Cover the wearer's side of the right arm lever so that clothing stays out of the mechanism. A second panel covers the outer side; the two meet at x = 0, front and back.

Datum: the lift axis, arm hanging, x away from the wearer, y forward, z up. The lever's front face slopes from y = 42 at z = -46 to y = 18 at z = -159, with a 3 mm patch of hook-and-loop tape on it at z = -108, whose loop half is sewn to this panel. The mechanism reaches back to y = -44 at z = -52 and y = -25 at z = -167. Screw heads stand out to x = -18.2 near z = -100 and -124.

A 22 mm knob comes out of the front at (0, 39, -60), pointing 12° downward. The arm cuff's pin leaves toward the wearer at y = 0, z = -170, with an 18 mm flange; a 5 mm peg stands beside it at y = -16, z = -167. The cuff's shell lies against the flange at x = -20, and reaches up to z = -120. The shoulder cover hangs over the top of this one, down to z = -44 in front and -62 behind.

It must come off for washing with the cuff in place. 800 a year, in rain.

To come off past the cuff, the panel cannot close round its pin. It has a notch, open at the bottom, from y = -21 to 11 and up to z = -158. That clears the flange by 2 mm in front and 3 mm above, and the peg by more than 2 mm.

The material is 1 mm nylon, cut hot so that the edges are sealed. The cover tapers to pass between the lever and the cuff's shell: the wearer's side lies at x = -21.4 near the top and -16.4 at the bottom, just outside the screw heads and 0.5 mm clear of the shell. The front lies on the 3 mm tape. Flat faces joined by rounded corners unroll to a flat pattern.

The panel runs to x = 5, so the outer panel can lap it by 10 mm. The lap is sewn down the back and closed with hook and loop in front, which lets the cover open. Half of a 24 mm hole, and a little more, clears the knob by 1 mm all round.

CAD program (CadQuery, mm):

```python
"""Arm cover inner right."""

import math
import cadquery as cq


def sin(degrees):
    return math.sin(math.radians(degrees))


def cos(degrees):
    return math.cos(math.radians(degrees))


def polar(radius, degrees, centre=(0, 0)):
    return centre[0] + radius * cos(degrees), centre[1] + radius * sin(degrees)


def bearing_of(point, centre=(0, 0)):
    return math.degrees(math.atan2(point[1] - centre[1], point[0] - centre[0]))


def swung(point, degrees):
    return polar(math.hypot(*point), bearing_of(point) + degrees)


LEVER = 170  # from the lift axis to the cuff's pin
GAS_TUBE_L = 70
GAS_STROKE = 40
GAS_STUD_L = 5
GAS_RESERVE = 5.5
FORK_L = 20
JACK_L = 20
JACK_SEAT = 4
GAS_OUT = FORK_L + GAS_TUBE_L + GAS_STROKE + GAS_STUD_L + JACK_L - JACK_SEAT  # from the roller to the spring pin
GAS_FITTED = GAS_OUT - GAS_STROKE + GAS_RESERVE
ROCKER_AT = (-36, -52)
ROCKER_L = 48
PEG_R = 16
PEG_BEARING = 170
SPRING_AT = polar(PEG_R, PEG_BEARING, (0, -LEVER))


def rocker_bearing():
    base = math.dist(ROCKER_AT, SPRING_AT)
    return bearing_of(SPRING_AT, ROCKER_AT) + math.degrees(math.acos((ROCKER_L ** 2 + base ** 2 - GAS_FITTED ** 2) / (2 * ROCKER_L * base)))


ROLLER_AT = polar(ROCKER_L, rocker_bearing(), ROCKER_AT)
RAKE = -12
WEB_FRONT = 51
PLUNGER_D = 6
PLUNGER_L = 9
LEDGE_DROP = 4
LEDGE_PLAY = 0.5
COVER_T = 1
TAPE_T = 3
SEAM_LAP = 10
ARM_SECTIONS, ARM_R, ARM_LOW, ARM_TOP = ((-186, -16.4, 17.3, -29), (-26, -21.4, 20.6, -51.5)), 11, -181, (-52, -33)
ARM_NOTCH = (-21, 11, -158)
KNOB_HOLE = 24

PLUNGER_Z = swung(ROLLER_AT, -RAKE)[1] - LEDGE_DROP + LEDGE_PLAY + PLUNGER_D / 2


def arm_front(z):
    """The inside of the arm cover, over the tape on the lever's web."""
    return (WEB_FRONT + TAPE_T - z * sin(RAKE)) / cos(RAKE)


def arm_last():
    """The tapered solid that the cover is wrapped around, with its creases rounded."""
    (low, inner_low, outer_low, back_low), (high, inner_high, outer_high, back_high) = ARM_SECTIONS
    across = (
        cq.Workplane("XZ")
        .polyline([(inner_low, low), (outer_low, low), (outer_high, high), (inner_high, high)])
        .close()
        .extrude(100, both=True)
    )
    along = (
        cq.Workplane("YZ")
        .polyline([(back_low, low), (arm_front(low), low), (arm_front(high), high), (back_high, high)])
        .close()
        .extrude(100, both=True)
    )
    return across.intersect(along).edges("not #Z").fillet(ARM_R)


def arm_region():
    """The space that the inner panel takes up, less its openings."""
    (back, front, top), reach = ARM_NOTCH, 60
    region = (
        cq.Workplane("YZ", origin=(SEAM_LAP / 2, 0, 0))
        .polyline([(-reach, ARM_LOW), (reach, ARM_LOW), (reach, ARM_TOP[1]), (35, ARM_TOP[1]), (-35, ARM_TOP[0]), (-reach, ARM_TOP[0])])
        .close()
        .extrude(-100)
    )
    knob_hole = (
        cq.Workplane("XZ", origin=(0, WEB_FRONT - PLUNGER_L, PLUNGER_Z))
        .circle(KNOB_HOLE / 2)
        .extrude(-2 * PLUNGER_L)
        .rotate((0, 0, 0), (1, 0, 0), RAKE)
    )
    # the notch for the cuff's pin is open at the bottom, so the cover comes off without the cuff
    notch = (
        cq.Workplane("YZ", origin=(-SEAM_LAP, 0, 0))
        .moveTo(back, ARM_LOW - 1)
        .lineTo(front, ARM_LOW - 1)
        .lineTo(front, top)
        .lineTo(back, top)
        .close()
        .extrude(SEAM_LAP - reach)
        .edges("|X and >Z")
        .fillet(8)
    )
    return region.cut(knob_hole).cut(notch)


def make_arm_cover_inner_right():
    region = arm_region().val()
    faces = [part for face in arm_last().faces().vals() for part in face.intersect(region).Faces()]
    first, *others = [face.thicken(COVER_T) for face in faces]
    return cq.Workplane(obj=first.fuse(*others, glue=True, tol=1e-3).clean())


result = make_arm_cover_inner_right()
```
